The forks of a stacker slide sideways on a tilting frame. At the bottom, two plastic pads on the fork plate press back against a cross bar, and this is that bar.

Datum: y = 0 at the truck's middle, heights from the forks' underside, x = 0 at the face on which the pads run. The pads are 100 wide, cover heights 185 to 235, and are centred at y = 165 and -165. They shift 100 each way and press with 16 kN each. Behind it on each side stand a rib at 212 to 232 and a lug at 133 to 148. The rib carries the bar; the lug hangs from it, and brings 10 kN from a tilt cylinder along a line 125 from the bar's middle. A cylinder's anchor stands on top from y = -335 to -260; a catch hooks 14 up the back, out to 130 each side. All will suit your bar.

A tilt sensor sits on the back at height 245, with M4 screws at y = 30 and -30. Stay between heights 180 and 290. Greased, indoors; 300 a year.

A straight bar with a flat front is all the pads ask for, so I use 90 x 30 flat bar in S355, sawn to 670 and welded to the ribs and lugs. On the lugs' inner faces the weld starts above height 205, as the catch passes only 3 from them.

The length follows the travel: a fully shifted pad reaches 165 + 50 + 100 = 315 from the middle, and the bar ends at 335. Its height runs from 185, level with the pads' lower edge, to 275, which leaves the tilt sensor a place above the sliding zone.

The worst bending comes when a pad stands 65 from the middle. The lugs hang from the bar, so only the ribs count as supports. Over the 424 mm between them, 16 kN gives 1.54 kNm, and 1,540,000 / 13,500 mm3 = 114 MPa.

Each lug also twists the bar as far as its rib: 10 kN x 125 mm = 1.25 kNm, and 1,250,000 / 21,600 mm3 = 58 MPa of shear. Even if both peaks met in one place, they would make sqrt(114² + 3 x 58²) = 152 MPa, under half of the 345 MPa at which S355 of this thickness yields.

The sensor's two M4 threads are blind, 11 deep from the back, so the running face stays whole.

The model, in CadQuery:

```python
"""Pad bar. Here x is the brief's y, y is the height, and z = 0 is the bar's back; the pads run on z = 30."""

import math
import cadquery as cq

BAR_T = 30
BAR_Y = 335
PAD_BAR = (185, 275)
INCLINOMETER_Z, INCLINOMETER_HOLES = 245, [(0, -30), (0, 30)]
PITCH = {3: 0.5, 4: 0.7, 5: 0.8, 6: 1, 8: 1.25, 10: 1.5, 12: 1.75, 16: 2}


def tapped(d, depth):
    """A blind thread up from z = 0, with its core hole three pitches deeper, ending in a 118 degree point."""
    pitch = PITCH[d]
    core_r = (d - pitch) / 2
    core_depth = depth + 3 * pitch
    return (
        cq.Workplane("XZ")
        .polyline([
            (0, 0),
            (d / 2, 0),
            (d / 2, depth),
            (core_r, depth),
            (core_r, core_depth),
            (0, core_depth + core_r / math.tan(math.radians(59))),
        ])
        .close()
        .revolve(360, (0, 0, 0), (0, 1, 0))
    )


result = cq.Workplane("XY").box(2 * BAR_Y, PAD_BAR[1] - PAD_BAR[0], BAR_T, centered=False).translate(
    (-BAR_Y, PAD_BAR[0], 0)
)
for _, y in INCLINOMETER_HOLES:
    result = result.cut(tapped(4, 11).translate((y, INCLINOMETER_Z, 0)))
```
